Four of these carry a pool robot on its two toothed tracks, so 12,000 are needed a year. Positions are along the axle, from the robot's middle.
- Fixed journal: 22 mm at x 164.5, tapering 0.6° a side to x 238, wetted by pool water. It stands on a fixed shoulder, 42 mm across, whose face is at x 164.5. Ribs on the robot's side wall reach x 167.
- Track: pitch 10 mm, 36 mm wide from x 171, teeth 2.5 mm high, cords 0.93 mm under the toothed face and 3.9 mm from the ground face. The axle is 66 mm above the floor.
- The track must not run off in skid turns. A 3 mm disc, 129 mm across, guides its outer edge at x 207.4, held by three 3.5 mm screws on a 49 mm radius.
- A swinging arm bears on the hub from x 211 to 222, bore 30.35 mm, narrowing outward to 30.1 mm.
- On two of the four wheels, a gear at x 222 to 238 has a 30.2 mm bore, narrowing outward to 29.9 mm, with six keys, 5 mm wide, reaching in to radius 12.3 mm. Torque up to 9.75 N m.
- Track pull up to 157 N.

The cords must run at 66 - 3.9 = 62.1 mm radius, and 62.1 x 2π / 10 gives 39 teeth. Acetal slides well on a wet journal, hardly swells and moulds accurate teeth.

Only the inner flange is part of the wheel. With both flanges in one piece the toothed rim would be trapped, and the mould would need slides all round. At 129 mm across, the flange stays 1.5 mm above the floor that the track runs on.

One long hub does three jobs: it runs on the journal with about 0.25 mm of play, carries the arm on its 30 mm outside, and drives the gear through six grooves at its end, where it has narrowed to 29.5 mm. There 9.75 N m at 13.6 mm radius is 120 N a key, about 3 MPa on its flank.

A web at the outer face and six ribs tie hub to rim, which is 2.3 mm thick under the teeth. Three bosses take the disc's screws, and six 18 mm holes pass through the web.

The model, in build123d:

```python
"""Wheel. Its z is the brief's x, along the axle from the robot's middle."""

import math
from build123d import *

WALL = 3
SLIM_DRAFT = 0.6
FINE_DRAFT = 0.52
COVE, RIB_COVE = WALL / 2, 0.8  # inside corners between walls, and at the roots of ribs and bosses
PILOT = {4.2: 3.2, 3.5: 2.7, 2.9: 2.2}  # thread-forming screws
BOSS = {4.2: 8.5, 3.5: 7.5, 2.9: 6}
WHEEL_Z = 66
TRACK_X, TRACK_WIDTH = 171, 36
TRACK_PITCH = 10
TOOTH_HIGH = 2.5
CORD = 0.93
WHEEL_TEETH, PULLEY_TEETH = 39, 20
WHEEL_R, PULLEY_R = (teeth * TRACK_PITCH / (2 * math.pi) for teeth in (WHEEL_TEETH, PULLEY_TEETH))  # on the cords
TRACK_FLANGE = TRACK_X + TRACK_WIDTH + 0.4
WHEEL_X, HUB_D, SPLINES, SPLINE_WIDE, SPLINE_ROOT = 168, 30, 6, 5, 12.3
WHEEL_FLANGE = 2 * WHEEL_Z - 3
WHEEL_HOLES, WHEEL_HOLE_D, WHEEL_HOLE_AT, FLANGE_SCREWS, FLANGE_SCREW_AT = 6, 18, 36, 3, 49
AXLE_D = 22
PLAY = 0.25  # of water-lubricated bearings
ARM_X = 219
NOSE_Z = 19
TUB_X = 161.5
AXLE_FOOT, AXLE_END = TUB_X + WALL, ARM_X + NOSE_Z


def slope(degrees):
    return math.tan(math.radians(degrees))


def polar(r, degrees):
    return r * math.cos(math.radians(degrees)), r * math.sin(math.radians(degrees))


def bends(corners):
    """For each corner: its point, the ways into and out of it, and its radius if it has one."""
    spots = [Vector(c[0], c[1]) for c in corners]
    return [(at, (at - spots[k - 1]).normalized(), (spots[(k + 1) % len(spots)] - at).normalized(), corners[k][2:]) for k, at in enumerate(spots)]


def moved(corners, inset):
    """Corners (u, v) or (u, v, radius) of a closed outline, moved inward by inset."""
    hand = math.copysign(1, sum(at.cross(following).Z for (at, *_), (following, *_) in zip(bends(corners), bends(corners[1:] + corners[:1]))))
    result = []
    for at, before, after, radius in bends(corners):
        at += Vector(0, 0, hand).cross(before + after) * (inset / (1 + before.dot(after)))
        convex = math.copysign(1, before.cross(after).Z * hand)
        result.append((at.X, at.Y, *(max(r - convex * inset, 0.3) for r in radius)))
    return result


def outline(corners, inset=0.0):
    """A closed wire of lines and arcs through the corners, moved inward by inset."""
    turns = []
    for (u, v, *radius), (_, before, after, _) in zip(moved(corners, inset), bends(corners)):
        at, half = Vector(u, v), math.acos(min(before.dot(after), 1)) / 2
        arcs = [[at - before * (r * math.tan(half)), at + (after - before).normalized() * (r / math.cos(half) - r), at + after * (r * math.tan(half))]
                for r in radius]
        turns += arcs or [[at]]
    edges = []
    for turn, following in zip(turns, turns[1:] + turns[:1]):
        edges += [Edge.make_three_point_arc(*turn)] if len(turn) == 3 else []
        edges += [Edge.make_line(turn[-1], following[0])] if (turn[-1] - following[0]).length > 1e-6 else []
    return Wire(edges)


def stack(corners, levels, plane=Plane.XY):
    """A solid through one outline at several (height, inset) levels."""
    return Solid.make_loft([plane * Pos(0, 0, z) * outline(corners, inset) for z, inset in levels], ruled=True)


def prism(corners, start, end, draft=0.0, inset=0.0, plane=Plane.XY):
    """An outline drawn from start to end; a positive draft narrows it toward the end."""
    if draft:
        return stack(corners, [(start, inset), (end, inset + abs(end - start) * slope(draft))], plane)
    return Solid.extrude(Face(plane * Pos(0, 0, start) * outline(corners, inset)), plane.z_dir * (end - start))


def rect(u0, u1, v0, v1, r=0):
    return [(u, v, r) if r else (u, v) for u, v in ((u0, v0), (u1, v0), (u1, v1), (u0, v1))]


def rod(d, start, end, at=(0, 0), draft=0.0, plane=Plane.XY):
    """A round of diameter d at start; a positive draft narrows it toward the end."""
    base = Plane(plane.from_local_coords((*at, start)), plane.x_dir, plane.z_dir * math.copysign(1, end - start))
    length = abs(end - start)
    return Solid.make_cone(d / 2, d / 2 - length * slope(draft), length, base) if draft else Solid.make_cylinder(d / 2, length, base)


def boss(screw, start, end, at=(0, 0), plane=Plane.XY):
    """A boss for a thread-forming screw, from its free end to its root."""
    return rod(BOSS[screw], start, end, at, -SLIM_DRAFT, plane)


def pilot(screw, start, end, at=(0, 0), plane=Plane.XY):
    return rod(PILOT[screw] + 0.1, start, end, at, FINE_DRAFT, plane)


def inside_corners(part):
    """The edges at which two faces meet in a sharp inside corner."""
    sides = {}
    for face in part.faces():
        for edge in face.edges():
            sides.setdefault(edge, []).append(face.normal_at(edge @ 0.5))
    return ShapeList(edge for edge, normals in sides.items() if normals[0].cross(normals[-1]).dot(edge % 0.5) < -0.7)


def level(edges, axis, at):
    """Those of the edges whose middles lie at that place along the axis."""
    return edges.filter_by_position(axis, at - 0.05, at + 0.05)


def nearer_than(radius):
    """Picks the edges within that radius of z."""
    return lambda edge: math.hypot((edge @ 0.5).X, (edge @ 0.5).Y) < radius


def around(shape, count, start=0):
    return [shape.rotate(Axis.Z, start + 360 * k / count) for k in range(count)]


def splines(start, end, play):
    """Keys that stand in from the wheel gear's bore; they narrow toward start."""
    key = rect(SPLINE_ROOT + play, HUB_D / 2 + 1, play - SPLINE_WIDE / 2, SPLINE_WIDE / 2 - play)
    return around(prism(key, end, start, FINE_DRAFT), SPLINES)


TAPER = TRACK_WIDTH / 2 * slope(FINE_DRAFT)  # drafted treads have their true size in the middle of the track


def cog_root(r):
    return r - CORD - TOOTH_HIGH - 0.3


def cogs(teeth, r):
    """The large end of a wheel for the T10 belt, with a tooth along x."""
    tip, root = r - CORD + TAPER, cog_root(r)
    return [polar(reach, 360 * k / teeth + math.degrees(half / reach)) for k in range(teeth)
            for reach, half in ((root, -2.6), (tip, -1.7), (tip, 1.7), (root, 2.6))]


def wheel_holes(start, end):
    return around(rod(WHEEL_HOLE_D, start, end, (WHEEL_HOLE_AT, 0)), WHEEL_HOLES, 180 / WHEEL_HOLES)


FLANGE_HOLES = [polar(FLANGE_SCREW_AT, 360 * k / FLANGE_SCREWS) for k in range(FLANGE_SCREWS)]

face, root, end = TRACK_FLANGE, cog_root(WHEEL_R), AXLE_END - 0.5
with BuildPart() as wheel:
    add([rod(WHEEL_FLANGE, TRACK_X - 0.4, WHEEL_X), prism(cogs(WHEEL_TEETH, WHEEL_R), TRACK_X - 0.4, face, FINE_DRAFT)])
    add(rod(2 * root - 4.6, WHEEL_X, face - WALL, draft=FINE_DRAFT), mode=Mode.SUBTRACT)
    add([rod(HUB_D - 1.5, face - 1, AXLE_FOOT + 0.4, draft=FINE_DRAFT), rod(HUB_D + 0.06, face, end - 1.2, draft=FINE_DRAFT),
         rod(HUB_D - 0.6, end - 1.2, end, draft=35)])
    fillet(level(inside_corners(wheel), Axis.Z, face - WALL).sort_by(SortBy.LENGTH)[-1], COVE)
    add([*around(prism(rect(HUB_D / 2 - 2, root - 1.5, -1.1, 1.1), face - 1, WHEEL_X + 12, FINE_DRAFT), WHEEL_HOLES),
         *(boss(3.5, face - 13, face - 1, at) for at in FLANGE_HOLES)])
    fillet(inside_corners(wheel).filter_by(nearer_than(root - 1)).filter_by_position(Axis.Z, WHEEL_X, face + 1), RIB_COVE)
    add([rod(AXLE_D + PLAY, AXLE_FOOT, AXLE_END, draft=SLIM_DRAFT), rod(AXLE_D + 2, AXLE_FOOT, AXLE_FOOT + 1.6, draft=35),
         *splines(ARM_X + WALL + 0.2, AXLE_END, -0.06), *wheel_holes(face - WALL, face),
         *(pilot(3.5, face, face - 11.5, at) for at in FLANGE_HOLES)], mode=Mode.SUBTRACT)

result = wheel.part
```
